- This arm reaches out sideways from a lift and carries the chute plate, over which wafer frames lie on two rails.
- Datum: x out from the lift link's face, y from the arm's centre line, z from the chute plate's underside.
- Lift link: flat upright face at x 0, from z 0 down to −36, with 5.5 mm holes at y 0, z −7 and −21.
- Chute plate: 414 x 120 x 8, lying on top at z 0, with 5.5 mm holes at y 0, x 43 and 303. It reaches from x −9 to 405 and from y −91 to 29. The pusher's base is screwed to it and to a second arm of the lift at y −162, which keeps the plate from tipping sideways.
- Load: chute, pusher and frame weigh about 5 kg, centred at x 198. Count all of it on this arm.
- Motion: 340 mm up and down at 300 mm/s, and 450 mm sideways.
- The chute must stay level enough to meet cassette slots at 10 mm pitch.
- Clean room, 20 machines a year with one arm each.

A cantilever with 50 N at 198 mm has to stay level, so stiffness decides its shape.

I mill a plain bar from aluminium 6061-T6 plate, 323 x 12 x 28 mm, and anodise it. It stands on edge. At the load it sags 50 x 198³ / (3 x 69,000 x 21,950) = 0.09 mm. Laid flat, the same bar would sag 0.47 mm, a noticeable part of a 10 mm slot pitch.

The highest stress is at the first chute screw, whose thread cuts into the top edge: 50 x 155 / 1,070 = 7 MPa. There is no need for a taper or a rib.

Two M5 threads in the root end, 14 mm one above the other, take the bending moment as a pair. They are 14.5 mm deep, for 12 mm of screw. Two more M5 threads in the top edge hold the chute plate, 260 mm apart, so that it can't turn about a single screw. The 12 mm thickness leaves 3.5 mm beside each thread.

The model, in OpenSCAD:

```openscad
// Rear arm. The origin is the lower corner of the root end:
// the brief's y 0 is y 6 here, and its z 0 is z 28.

$fn = 96;

THREAD_PITCH = 0.8;  // M5
SCREW_D = 5;
SCREW_LENGTH = 16;
REAR_ARM = [323, 12, 28];
REAR_ARM_SCREWS_GRIP = 4;
REAR_ARM_SCREWS_Z = [7, REAR_ARM.z - 7];
CHUTE_PLATE_SCREWS_GRIP = 8;
CHUTE_PLATE_SCREWS_X = [43, 303];
eps = 0.01;

function tap_depth(grip) = SCREW_LENGTH - grip + ceil(6 * THREAD_PITCH) / 2;

module tap(grip) {
    translate([0, 0, -eps])
        cylinder(d = SCREW_D, h = tap_depth(grip) + eps);
}

module rear_arm() {
    difference() {
        cube(REAR_ARM);

        for (z = REAR_ARM_SCREWS_Z)
            translate([0, REAR_ARM.y / 2, z])
                rotate([0, 90, 0])
                    tap(REAR_ARM_SCREWS_GRIP);

        for (x = CHUTE_PLATE_SCREWS_X)
            translate([x, REAR_ARM.y / 2, REAR_ARM.z])
                rotate([180, 0, 0])
                    tap(CHUTE_PLATE_SCREWS_GRIP);
    }
}

rear_arm();
```
